A charging stand feeds a hand-held pipette through two sprung contacts that press on its top end, and we need the fixed contacts they meet: two to an instrument, 10,000 a year. In mm from the end edge and the upper face of the circuit board, each one connects to a pad just inside the edge and shows in a notch in the handle's end, which runs from 0.5 above the face to 7.6 below it, is 3.0 wide at the top and 3.9 at the bottom, and has its outer surface 2.2 beyond the edge at the bottom and 2.06 at the top. A plastic tongue 3.2 wide at its foot, with its front 1.6 beyond the edge there and 1.49 at its top, can back the contact from 1.2 below the face downward. The outside is wiped with 70% ethanol.

A plain angle does this job: a foot on the board and a face hanging down in the notch. I stamp it from 0.3 mm phosphor bronze, which solders well and bends without cracking at an inside radius of 0.9 mm, three times its thickness.

The foot is 5 mm long, and about 3 mm of it lies on the board. That gives 3 × 2.8 = 8.4 mm² to solder. The bend begins beyond the board's edge, so the foot lies flat.

The face stands 0.25 mm inside the handle's outer surface at its lower end and 0.13 mm at the bend, where it is shielded from knocks. Its back is 0.05 mm from the plastic tongue at the lower end and 0.16 mm at the tongue's top, so a firm push rests the lower end on the tongue, which then shares the load with the solder joint. The joint could bear it alone: 1 N at mid-face, 4 mm below the board's upper face, puts 4 N mm on a soldered area with a section modulus of 2.8 × 3² / 6 = 4.2 mm³, which is about 1 MPa. With 6.3 mm of flat height, the face still meets the sprung contact if the instrument hangs a little high or low.

At 2.8 mm wide it clears the notch by 0.1 mm a side at the narrow end. Gold plating keeps the surface free of oxide under a light contact force.

The model, in build123d:

```python
"""Charging contact. Charging contact: its foot is soldered on the board, its face stands in the top end.
x = 0 is the face's outer side, 1.95 beyond the board's edge; z = 0 is the board's upper face"""

from build123d import *

CONTACT_W = 2.8
CONTACT_T = 0.3
CONTACT_R = 0.9
CONTACT_FOOT = 5
CONTACT_H = 7.5

t, r = CONTACT_T, CONTACT_R
with BuildPart() as part:
    with BuildSketch(Plane.XZ) as side:
        Polygon((-CONTACT_FOOT, 0), (-t, 0), (-t, t - CONTACT_H), (0, t - CONTACT_H), (0, t), (-CONTACT_FOOT, t), align=None)
        fillet(side.vertices().sort_by_distance((0, t))[0], r + t)
        fillet(side.vertices().sort_by_distance((-t, 0))[0], r)
    extrude(amount=CONTACT_W / 2, both=True)

result = part.part
```
